- Stops stray light from creeping round the edge of a sheet partition between two optical rooms.
- Datum: the partition's rear face. The partition is 135.9 x 71.4 mm, with 8.2 mm corners.
- The cast room round it measures 137.7 x 73.2 mm at that depth, which leaves a gap of about 0.9 mm. Its walls open by 1° a side towards the rear, to 139.5 x 75 mm at the mouth, 53 mm away.
- The partition goes in from the mouth with the seal already on it.
- Other parts stand on the partition as close as 3.7 mm from its edge.
- No load except its own squeeze. Dry indoor air; it must not reflect light.
- Two per instrument, 2,400 a year.

The gap varies with the casting, so the seal has to be soft: a frame of black foam, 3 mm thick, die-cut in one piece so that the corners have no joints.

Its outside is 139.7 x 75.2 mm, only 0.1 mm a side larger than the room's mouth, so it enters easily. The drafted walls then close on it on the way in. At its seat they press each side of the 4 mm wide frame in by about 1 mm.

About 2.1 mm of that width lies on the partition and is stuck down, which keeps it 1.6 mm clear of the nearest part. The free 1.9 mm bridges the gap. At the stuck face it takes all of the squeeze, which leaves it about 0.9 mm, less than half its width. Toward the other face the foam over the partition gives inward too, by 1 mm at most, and still clears the nearest part by 0.6 mm. The foam therefore has to be a soft open-cell one; a firm closed-cell foam would push back hard and take a set. The foam is thicker than this overhang, so it is pressed together and doesn't fold over. The corners follow the room's, at 10.1 mm outside and 6.1 mm inside.

The model, in CadQuery:

```python
"""Partition seal."""

import cadquery as cq

ROOM_X = (-111, 28.5)
ROOM_Z = (-43, 32)
ROOM_R = 10
RIM_SEAL = (-0.1, 3.9)
RIM_SEAL_T = 3


def chamber(inset, height):
    return (
        cq.Workplane("XY", origin=(sum(ROOM_X) / 2, sum(ROOM_Z) / 2, 0))
        .rect(ROOM_X[1] - ROOM_X[0] - 2 * inset, ROOM_Z[1] - ROOM_Z[0] - 2 * inset)
        .extrude(height)
        .edges("|Z")
        .fillet(ROOM_R - inset)
    )


def make_partition_seal():
    """Black foam frame on the partition's rim, drawn free; the room's drafted walls press each side in by about 1 mm as it goes in.

    The face at z = 3 is stuck to the partition's rear face; z = 0 is the free face, toward the room's mouth.
    x and y count from a shaft that passes through the partition, so the frame's middle lies at (-41.25, -5.5).
    """
    return chamber(RIM_SEAL[0], RIM_SEAL_T).cut(chamber(RIM_SEAL[1], RIM_SEAL_T))


result = make_partition_seal()
```
